Please close off the ends of our linear module's base, so that nobody meets sawn edges, screw heads or the stop behind them. Datum: middle of the base's end face at its underside; x outward.

The base's end is 135 wide and 45 high, with M3 threads 7 deep at y ±63, z 38.5 and at y ±61.5, z 6. Along each side run a T-slot at z 31, with a 3.4 mm mouth, and a V-groove 0.6 deep at z 13. Two steel tongues, 14 high and centred at z 45, reach out of the base at y 30 to 46. Each ends in a flat face at x 13 with a 3.4 mm hole at y ±40, through which a 2.9 mm tapping screw comes from inside. The stop is 60 wide, rises to z 63 and stands 4 mm behind the end face; below z 37 its foot is up to 92 wide and ends only 0.5 mm behind that face.

You have up to 80 mm outward. Stay below z 70, as a cable arm may pass over. The cover gets knocked by boxes and trolleys in a dry hall. 1600 are needed each year, and any tooling should stay simple.

A hollow shell with screw seats and bosses is moulded work at 1600 a year, and ABS takes knocks well. The walls are 2.4 mm thick. The cap is 28 mm deep, 64 mm high and follows the base's 135 mm width, with a crowned end and rounded edges so that boxes slide off.

Four screw wells end in seats 8 mm from the base, so ordinary M3 × 14 screws hold with 6 mm of thread. Two round bosses start at x 13, where the steel tongues end, each with a 2.3 mm pilot hole for its tapping screw. Three thin ribs stiffen the end wall.

Everything opens along x, so two mould halves suffice with no slides. The body leans by 1 degree. The two side notches lean by 3 degrees, because there the halves shut against each other.

The stop rises to z 63, and sets the cap's height. A cap 61 high with a 3 mm recess in its top would leave 2 to 5 mm of the stop bare. Between the recess and the crowned end it would also keep a solid bar, about 5 mm thick and over 90 mm long; at twice the wall that would sink and cool slowly. So the top is plain and 64 high, with the ceiling 2.4 mm below it. That covers the stop with 1 mm to spare, stays 6 mm below z 70 and makes the mould simpler.

CAD program (CadQuery, mm):

```python
"""End cap."""

import math
import cadquery as cq

CLEAR = {2: 2.4, 3: 3.4, 4: 4.5, 5: 5.5, 6: 6.6}
BASE_W = 135
TRIM_Z, TRIM_DEPTH = 13, 0.6
TSLOT_Z = 31
CAP_H, CAP_TOP_W, CAP_DEPTH, CAP_CROWN, CAP_WALL, CAP_EDGE_R, CAP_CORNER_R, DRAFT = 64, 104, 28, 9, 2.4, 5, 6, 1
CAP_SIDE_H = 44
CAP_SCREWS, CAP_SEAT, CAP_CBORE = ((63, 38.5), (61.5, 6)), 8, 6.4
CAP_NOTCH_L, CAP_NOTCH_H = 9, 4.5
SHUT_OFF = 3  # the lean of the notches, where the mould's halves shut on each other
CAP_BOSS_Y, CAP_BOSS_Z, CAP_BOSS_X, CAP_BOSS_D, CAP_PILOT_D = 40, 45, 13, 5.8, 2.3
CAP_RIBS_Y, CAP_RIB_T, CAP_RIB_X = (-24, 0, 24), 1.3, 19


def outline(corners):
    """A closed wire through corners (u, v) or (u, v, radius)."""
    face = cq.Face.makeFromWires(cq.Wire.makePolygon([cq.Vector(*c[:2]) for c in corners], close=True))
    for u, v, *radius in corners:
        if radius:
            corner = min(face.Vertices(), key=lambda p: (p.Center() - cq.Vector(u, v)).Length)
            face = face.fillet2D(radius[0], [corner])
    return face.outerWire()


def both_sides(half):
    """The corners of a symmetric outline, from those of its right half, bottom to top."""
    return half + [(-u, *rest) for u, *rest in reversed(half)]


CAP_PORTS = [(side * y, z) for y, z in CAP_SCREWS for side in (-1, 1)]


def crown(depth):
    """All that lies before the cap's crowned end, whose middle is at depth."""
    radius = ((BASE_W / 2) ** 2 + CAP_CROWN ** 2) / (2 * CAP_CROWN) - (CAP_DEPTH - depth)
    # x points backwards, to keep the cylinder's seam off the crown
    plane = cq.Plane(origin=(depth - radius, 0, -CAP_H), xDir=(-1, 0, 0), normal=(0, 0, 1))
    return cq.Workplane(plane).circle(radius).extrude(3 * CAP_H)


def drafted(section, start, length, taper):
    """A section of the cap drawn out along x from start."""
    end = section.offset2D(-length * math.tan(math.radians(taper)), "intersection")[0]
    solid = cq.Solid.makeLoft([section, end.moved(cq.Location(cq.Vector(0, 0, length)))], True)
    return cq.Workplane(obj=solid.moved(cq.Location(cq.Plane.named("YZ", (start, 0, 0)))))


def cap_envelope(inset=0.0):
    """The cap's drafted outer body, or that body shrunk by inset."""
    side = BASE_W / 2
    section = outline(both_sides([(side, 0, CAP_CORNER_R), (side, CAP_SIDE_H, 2 * CAP_CORNER_R), (CAP_TOP_W / 2, CAP_H, CAP_CORNER_R)]))
    if inset:
        section = section.offset2D(-inset)[0]
    return (
        drafted(section, 0, CAP_DEPTH + 1, DRAFT)
        .intersect(crown(CAP_DEPTH - inset))
        .faces(">X").edges().fillet(CAP_EDGE_R - inset)
    )


def screw_well(y, z, d, breaks_out, start, length, taper):
    """A drafted well round a cap screw; it may run out through the side wall."""
    end_d = d - 2 * length * math.tan(math.radians(taper))
    well = cq.Workplane("YZ", origin=(start, y + math.copysign(d * breaks_out, y), z))
    if breaks_out:
        well = well.slot2D(3 * d, d).workplane(offset=length).slot2D(2 * d + end_d, end_d)
    else:
        well = well.circle(d / 2).workplane(offset=length).circle(end_d / 2)
    return well.loft(ruled=True)


def cap_outer_cuts():
    """What the cavity forms: screw wells, screw holes and the trim line."""
    cuts = []
    for y, z in CAP_PORTS:
        cuts.append(screw_well(y, z, CAP_CBORE, z > TSLOT_Z, CAP_SEAT, CAP_DEPTH, -DRAFT / 2))
        cuts.append(screw_well(y, z, CLEAR[3], False, 0, CAP_SEAT, -DRAFT / 2))
    band = drafted(outline(both_sides([(BASE_W, TRIM_Z - TRIM_DEPTH), (BASE_W, TRIM_Z + TRIM_DEPTH)])), 0, CAP_DEPTH + 1, -DRAFT / 2)
    return cuts + [band.cut(cap_envelope(TRIM_DEPTH / 2))]


def cap_room():
    """The hollow of the cap, less its screw towers, bosses and ribs."""
    side, tower = BASE_W / 2 - CAP_WALL, CAP_CBORE / 2 + CAP_WALL - 0.4
    (upper_y, upper_z), (lower_y, lower_z) = CAP_SCREWS
    half = [(lower_y - tower, CAP_WALL, 1), (lower_y - tower, lower_z + tower, tower), (side, lower_z + tower, 1),
            (side, upper_z - tower, 1), (upper_y - tower, upper_z - tower, tower - 1), (upper_y - tower, upper_z + tower, tower - 1),
            (side, upper_z + tower), (side, CAP_H)]
    room = drafted(outline(both_sides(half)), 0, CAP_DEPTH, DRAFT / 2).intersect(cap_envelope(CAP_WALL))
    for y in CAP_RIBS_Y:
        rib = outline([(y + u * (CAP_RIB_T / 2 - 0.1), v) for u, v in ((-1, 0), (1, 0), (1, CAP_H), (-1, CAP_H))])
        room = room.cut(drafted(rib, CAP_RIB_X, CAP_DEPTH - CAP_RIB_X, -DRAFT))
    for y in (-CAP_BOSS_Y, CAP_BOSS_Y):
        boss = screw_well(y, CAP_BOSS_Z, CAP_BOSS_D, False, CAP_BOSS_X, CAP_DEPTH, -DRAFT / 2)
        pilot = screw_well(y, CAP_BOSS_Z, CAP_PILOT_D, False, CAP_BOSS_X, CAP_DEPTH, DRAFT / 2)
        room = room.cut(boss.cut(pilot))
    return room


def cap_tongues():
    """What the core forms on the outside: the notches that open the ends of the T-slots. Each stands proud of the cap as a wedge."""
    tongues = []
    for side in (-1, 1):
        notch = outline([(side * BASE_W / 2 + u * 4, TSLOT_Z - 1 + v * CAP_NOTCH_H / 2) for u, v in ((-1, -1), (1, -1), (1, 1), (-1, 1))])
        tongues.append(drafted(notch, 0, CAP_NOTCH_L, SHUT_OFF))
    return tongues


cap = cap_envelope().cut(cap_room())
for tool in cap_tongues() + cap_outer_cuts():
    cap = cap.cut(tool)

result = cap
```
